We need the sheet for the stator core of an 8-pole, three-phase servo motor.

- The core is 260 mm long. At 200 motors a year that is 52 m of stacked sheets.
- The rotor measures 103.4 mm over its band and needs at least 0.7 mm of clearance all round. Its magnets are 32 mm wide and put about 0.8 T into the gap.
- Top speed is 2,850 rpm.
- The core is shrunk into a 165 mm aluminium bore with 0.1 mm of interference, and bonded there with a class H epoxy that cures at 130 C.
- The winding has 36 coil slots, insulated with paper and closed by wedges. Wires are fed in from the bore.
- Bars at 45, 135, 225 and 315 degrees line the sheets up at their outer edge, and blades at the same places clock the core in the body.
- End turns have room out to a radius of 76 mm.

At 2,850 rpm and four pole pairs the flux alternates at 190 Hz, so I use 0.5 mm electrical steel to limit eddy losses. At 104,000 sheets a year a progressive die pays, punching varnished strip that is later baked into a solid stack.

The bore is 105 mm, which leaves 0.8 mm round the rotor. Each tooth is 4.6 mm wide and gathers flux from a 9.2 mm pitch, so it runs at about 1.6 T. Parallel teeth keep that even along their length.

The slots end in a round bottom at a radius of 72.2 mm. That leaves 10.4 mm of yoke, which carries half a magnet's flux at 16 x 0.8 / 10.4 = 1.2 T. Slot mouths are 2.6 mm wide, enough to feed single wires.

The outside is 165.1 mm. The aluminium bore outgrows the steel by about 0.0019 mm per kelvin, so the 0.1 mm of interference is gone some 53 K above room temperature; beyond that the epoxy holds the core, and it must not be left out. Four notches, 3.6 mm wide, take the bars. Each lies behind a tooth, where the yoke is deepest.

The model, in build123d:

```python
"""Stator lamination."""

import math
from build123d import *

CORNERS = (45, 135, 225, 315)
SHRINK = 0.1
BORE = 165
STATOR_SHEET = 0.5
AIR_BORE, SLOTS, TOOTH, SLOT_MOUTH, TIP_R, SLOT_IN, SLOT_OUT = 105, 36, 4.6, 2.6, 53.5, 54.7, 68.5
STACK_NOTCH = (3.6, 2.8)  # the sheets are stacked on four bars; guide blades in the body's windows clock the stack by the same notches


def slot_width(radius):
    half_pitch = math.pi / SLOTS
    return 2 * radius * math.tan(half_pitch) - TOOTH / math.cos(half_pitch)


def slot_outline(inset=0, start=SLOT_IN):
    """One slot along +x, from start to its round bottom."""
    near, far = slot_width(start) / 2 - inset, slot_width(SLOT_OUT) / 2 - inset
    with BuildSketch() as slot:
        with BuildLine():
            Polyline((SLOT_OUT, far), (start, near), (start, -near), (SLOT_OUT, -far))
            ThreePointArc((SLOT_OUT, -far), (SLOT_OUT + far, 0), (SLOT_OUT, far))
        make_face()
    return slot.sketch


SLOT_NECK = [(AIR_BORE / 2 - 1, -SLOT_MOUTH / 2), (TIP_R, -SLOT_MOUTH / 2), (SLOT_IN, -slot_width(SLOT_IN) / 2),
             (SLOT_IN, slot_width(SLOT_IN) / 2), (TIP_R, SLOT_MOUTH / 2), (AIR_BORE / 2 - 1, SLOT_MOUTH / 2)]

with BuildPart() as sheet:
    with BuildSketch():
        Circle((BORE + SHRINK) / 2)
        Circle(AIR_BORE / 2, mode=Mode.SUBTRACT)
        with PolarLocations(0, SLOTS):
            add(slot_outline(), mode=Mode.SUBTRACT)
            Polygon(*SLOT_NECK, align=None, mode=Mode.SUBTRACT)
        with PolarLocations(BORE / 2, len(CORNERS), CORNERS[0]):
            Rectangle(2 * STACK_NOTCH[1], STACK_NOTCH[0], mode=Mode.SUBTRACT)
    extrude(amount=STATOR_SHEET)

result = sheet.part
```
